Design the rear closure of a joint module, over its drive electronics. Heights count from its own outer face.

It seats on an end cover at 15, round an 86.88 spigot; the 90 mm motor body starts at 17. The cover has four M2.5 threads on an 82 circle from 45 degrees, and a 2 mm dowel at radius 41.8, 38.5 degrees, reaching down to 12.3.

A bearing 30 x 37 x 4 sits at 1.2 and steadies a tube of 30. The board, 83 across with a bore of 38, has its rear face at 4.4. It is cut away to a radius of 4.5 round the screws at 135, 225 and 315 degrees, and beyond radius 33 from 15 to 52 degrees. Six MOSFETs, 1 high, lie at radius 35.3 from 235 to 305 degrees and give their heat to you through a 2 mm soft pad. Parts 2.5 high stand at radii 21 to 36 from -18 to 92 degrees, and 25 to 31 from 230 to 301.

Socket mouths end at 0.2 (radius/angle, then radial x tangential size): power 34/76, 10.2 x 5.2; CAN 32.5/97 and 113.5, 4.3 x 7; bus 29.5/133.5, battery 29.5/149 and programming 36.5/200, 2.9 x 6 at most. A lamp shines at 29.5/162. A harness clamp needs two M3 screws near 28 degrees.

The shell is both lid and heat sink, so it is aluminium. It is turned as a cup, then the room between posts, pedestal and bearing boss is milled, and last the windows from the rear.

The side wall is 2 mm and the floor 1.5 mm. Under the 2.5 mm parts the floor drops to 0.9 mm, which leaves 1 mm of air. Below the MOSFETs a pedestal rises to 2.7, with a pocket down to 1.9 that locates the pad. The gap of 1.5 mm squeezes the pad by a quarter.

Posts round the screws rise to the cover's face at 15. The rim stops at 16.9, clear of the motor body, so the shell seats on the cover alone. One post is drawn out along the wall to 24.5 degrees and holds the clamp's two M3 threads and the dowel hole. The two CAN sockets share a window, and so do bus and battery. That leaves four windows to mill.

CAD program (CadQuery, mm):

```python
"""Rear shell."""

import math
import cadquery as cq

BODY_D = 90
SEAM_Z = 17
EDGE, LEAD, BREAK = 0.5, 0.3, 0.2  # chamfers: outer edges, lead-ins, thin rims
FIT = 0.04
PITCH = {2: 0.4, 2.5: 0.45, 3: 0.5, 4: 0.7}  # ISO coarse threads
CLEAR = {2: 2.2, 2.5: 2.7, 3: 3.4, 4: 4.5}  # their clearance holes
TUBE_END_D = 30
TUBE_BEARING, TUBE_BEARING_Z = (TUBE_END_D, 37, 4), 1.2  # 6706
COVER_Z = 15
SHELL_PILOT_D = 87
DOWEL_R = 41.8
DOWEL_TURN = 38.5
DOWEL_HOLE = 2.2
DOWEL_DEPTH = 3.5
SHELL_FLOOR, SHELL_ROOM_D, SHELL_HOLE_D, SHELL_BOSS_D, SHELL_RELIEF_D = 1.5, 86, 31, 40, 35
SHELL_BOSS_TOP, SHELL_RELIEF_Z = 3.9, 0.8
SHELL_RIM_Z = SEAM_Z - 0.1  # the shell seats on the end cover, and its rim stays clear of the housing
SHELL_PCD, SHELL_TURN, SHELL_SEAT_Z, SHELL_CBORE, POST_R, MILL_R = 82, 45, 4, 5, 3.5, 3.5
PEDESTAL_IN = 32
PEDESTAL_Z = 2.7
PAD_Z = 1.9
PAD_IN = 32.8
PAD_OUT = 39.5
PAD_SPAN = 72
WINDOWS = [(28.2, 39.9, 69.5, 82.5), (29.5, 35.7, 88, 122.5), (27.2, 31.9, 125, 155.5), (34.2, 38.9, 194, 206)]  # radii and angles
FLOOR_POCKETS = [(SHELL_BOSS_D / 2, 36.5, -20, 94), (24, PEDESTAL_IN, 228, 303)]  # radii and angles; under the ceramic capacitors and the suppressor
FLOOR_POCKET_Z = 0.9
WINDOW_R, LAMP_D, LAMP_AT = 2, 2, (29.5, 162)
ANCHOR_TURNS, ANCHOR_THREAD = (24.5, 32.5), 6  # two M3 threads for the clamp of the arm's harness
BRIDGE_TURNS = (245, 270, 295)


def polar(radius, angle):
    return radius * math.cos(math.radians(angle)), radius * math.sin(math.radians(angle))


def bolt_circle(pcd, count, turn=0):
    return [polar(pcd / 2, turn + 360 * k / count) for k in range(count)]


SHELL_BOLTS = bolt_circle(SHELL_PCD, 4, SHELL_TURN)
ANCHORS = [polar(SHELL_PCD / 2, turn) for turn in ANCHOR_TURNS]
DOWEL_AT = polar(DOWEL_R, DOWEL_TURN)


def chamfered(outline):
    """The corners (diameter, z) of a turned outline; a third number chamfers that corner."""
    corners = [cq.Vector(d / 2, z) for d, z, *_ in outline]
    points = []
    for k, corner in enumerate(corners):
        if len(outline[k]) > 2:
            points += [corner + (other - corner).normalized() * outline[k][2] for other in (corners[k - 1], corners[(k + 1) % len(corners)])]
        else:
            points.append(corner)
    return [(2 * p.x, p.y) for p in points]


def sector(inner, outer, start, end, corner=0):
    shape = cq.Sketch()
    for radius in (inner, outer):
        shape = shape.arc((0.0, 0.0), radius, start, end - start)
    for angle in (start, end):
        shape = shape.segment(polar(inner, angle), polar(outer, angle))
    shape = shape.assemble()
    if corner:
        shape = shape.vertices().fillet(corner).reset()
    return shape


def drill_depth(m, thread):
    """Full-diameter depth of the tap drill under a blind thread."""
    return thread + 3 * PITCH[m]


def arc_slot(radius, width, start, end):
    return (
        cq.Sketch()
        .arc((0.0, 0.0), radius - width / 2, start, end - start)
        .arc(polar(radius, end), width / 2, end, 180)
        .arc((0.0, 0.0), radius + width / 2, start, end - start)
        .arc(polar(radius, start), width / 2, start + 180, 180)
        .assemble()
    )


SHELL_OUTLINE = [
    (SHELL_HOLE_D, 0, LEAD), (BODY_D, 0, EDGE), (BODY_D, SHELL_RIM_Z, EDGE), (SHELL_PILOT_D, SHELL_RIM_Z, BREAK), (SHELL_PILOT_D, COVER_Z),
    (SHELL_PCD - 2 * POST_R - 1, COVER_Z), (SHELL_PCD - 2 * POST_R - 1, SHELL_BOSS_TOP),
    (TUBE_BEARING[1] + FIT, SHELL_BOSS_TOP, LEAD), (TUBE_BEARING[1] + FIT, TUBE_BEARING_Z), (SHELL_RELIEF_D, TUBE_BEARING_Z),
    (SHELL_RELIEF_D, SHELL_RELIEF_Z), (SHELL_HOLE_D, SHELL_RELIEF_Z)]
PEDESTAL_FROM, PEDESTAL_TO = SHELL_TURN + 180, SHELL_TURN + 270  # between two screw posts


def level(z):
    return cq.Workplane("XY", origin=(0, 0, z))


def shell_room(z, height, floor=False):
    """The room inside the rear shell, between its screw posts and round the bearing boss; at the floor it leaves the pedestal."""
    room = (
        level(z).circle(SHELL_ROOM_D / 2).extrude(-1)
        .cut(level(z).pushPoints(SHELL_BOLTS[1:]).circle(POST_R).extrude(-1))
        .cut(level(z).placeSketch(arc_slot(SHELL_PCD / 2, 2 * POST_R, ANCHOR_TURNS[0], SHELL_TURN)).extrude(-1))
    )
    if floor:
        room = room.cut(level(z).placeSketch(sector(PEDESTAL_IN, BODY_D / 2, PEDESTAL_FROM, PEDESTAL_TO)).extrude(-1))
    return (
        room.faces(">Z").wires().toPending()
        .offset2D(-MILL_R)
        .offset2D(MILL_R)
        .extrude(height, combine=False)
        .cut(level(z).circle(SHELL_BOSS_D / 2).extrude(height))
    )


def pad_outline():
    return sector(PAD_IN, PAD_OUT, BRIDGE_TURNS[1] - PAD_SPAN / 2, BRIDGE_TURNS[1] + PAD_SPAN / 2, WINDOW_R)


shell = (
    cq.Workplane("XZ")
    .polyline([(d / 2, z) for d, z in chamfered(SHELL_OUTLINE)])
    .close()
    .revolve(360, (0, 0, 0), (0, 1, 0))
    .cut(shell_room(PEDESTAL_Z, SEAM_Z))
    .cut(shell_room(SHELL_FLOOR, PEDESTAL_Z - SHELL_FLOOR, floor=True))
    .cut(level(PAD_Z).placeSketch(pad_outline()).extrude(PEDESTAL_Z - PAD_Z))
)
for pocket in FLOOR_POCKETS:
    shell = shell.cut(level(FLOOR_POCKET_Z).placeSketch(sector(*pocket, MILL_R)).extrude(SHELL_FLOOR - FLOOR_POCKET_Z))
for window in WINDOWS:
    shell = shell.cut(level(0).placeSketch(sector(*window, WINDOW_R)).extrude(SHELL_FLOOR))

# screw holes, counterbored from the rear
shell = shell.cut(level(0).pushPoints(SHELL_BOLTS).circle(CLEAR[2.5] / 2).extrude(SEAM_Z))
shell = shell.cut(level(0).pushPoints(SHELL_BOLTS).circle(SHELL_CBORE / 2).extrude(SHELL_SEAT_Z))

# blind threads and their tap drills
shell = shell.cut(level(0).pushPoints(ANCHORS).circle((3 - PITCH[3]) / 2).extrude(drill_depth(3, ANCHOR_THREAD)))
shell = shell.cut(level(0).pushPoints(ANCHORS).circle(3 / 2).extrude(ANCHOR_THREAD))

# lamp and dowel
shell = shell.cut(level(0).pushPoints([polar(*LAMP_AT)]).circle(LAMP_D / 2).extrude(SEAM_Z))
shell = shell.cut(level(COVER_Z).pushPoints([DOWEL_AT]).circle(DOWEL_HOLE / 2).extrude(-DOWEL_DEPTH))

result = shell
```
